Across the top of a rover's body, under a swinging bar whose lowest bolt heads are about 14 mm above the body's top, a narrow lid must keep out most of the sand and stay on while its neighbours are removed. With the body's centre line as x = 0 and y counted backward from the front seam, the seams lie at y = 0 and 82 mm, and a fixed 46 mm wide block stands through the lid from ahead of the front seam back to y = 66. M4 threads wait in the body's flanges at x ±192, y 26 and 70, and two loose strips that overlap the front seam need M3 threads at x ±50, ±110 and ±170, y 9; it carries no load, and only one is made.

With no load and little height, a flat sheet is enough: 1.2 mm 5052, laser cut and powder coated. It is 404 mm wide and 81 mm from front to back, which leaves 0.5 mm at each seam.

The notch for the block is open at the front, 49 mm wide, with 1.5 mm of clearance at each side and behind. A 14 mm band remains behind it and keeps the lid in one piece.

Four 4.5 mm holes take the M4 screws. Sheet this thin can't hold an M3 thread, so six 4.2 mm holes take clinch nuts, pressed in from below. The strips can then be screwed down from above, and the lid in front slides under them without screws of its own along that seam.

The part in CadQuery (millimetres):

```python
"""Middle lid. Here the front seam lies at y = 34, not at y = 0, and +y points backward; z = 0 is the underside."""

import cadquery as cq

BAR_Y = 70
CLEAR = {3: 3.4, 4: 4.5, 5: 5.5, 6: 6.6}  # clearance holes
CLINCH_HOLE = {3: 4.2, 4: 5.4}
BODY_X = 220
LID_T, LID_INSET, LID_SCREW_X, LID_SCREW_Y = 1.21, 18, 192, (-274, 60, 104, 136, 288)
SEAM_Y = 34
STRIP_X = 110
STRIP_W = 26
STRIP_LAP = 8
STRIP_PITCH = 60
REAR_SEAM_Y = 116
BLOCK_W = 46
BLOCK_FRONT = -72
BLOCK_REAR = 30

STRIP_HOLES = [(STRIP_PITCH * k, (STRIP_W - STRIP_LAP) / 2) for k in (-1, 0, 1)]
STRIP_SCREWS = [(s * STRIP_X + x, SEAM_Y + y) for s in (1, -1) for x, y in STRIP_HOLES]
start = SEAM_Y + 0.5
end = REAR_SEAM_Y - 0.5
lid_screws = [(s * LID_SCREW_X, y) for s in (1, -1) for y in LID_SCREW_Y if start < y < end]

block = (
    cq.Workplane("XY")
    .moveTo(0, BAR_Y + (BLOCK_FRONT + BLOCK_REAR) / 2)
    .rect(BLOCK_W + 3, BLOCK_REAR - BLOCK_FRONT + 3)
    .extrude(LID_T)
    .edges("|Z")
    .fillet(7)
)

result = (
    cq.Workplane("XY")
    .moveTo(0, (start + end) / 2)
    .rect(2 * (BODY_X - LID_INSET), end - start)
    .extrude(LID_T)
    .edges("|Z")
    .fillet(3)
    .cut(block)
    .pushPoints(lid_screws)
    .circle(CLEAR[4] / 2)
    .cutThruAll()
    .pushPoints(STRIP_SCREWS)
    .circle(CLINCH_HOLE[3] / 2)
    .cutThruAll()
)
```
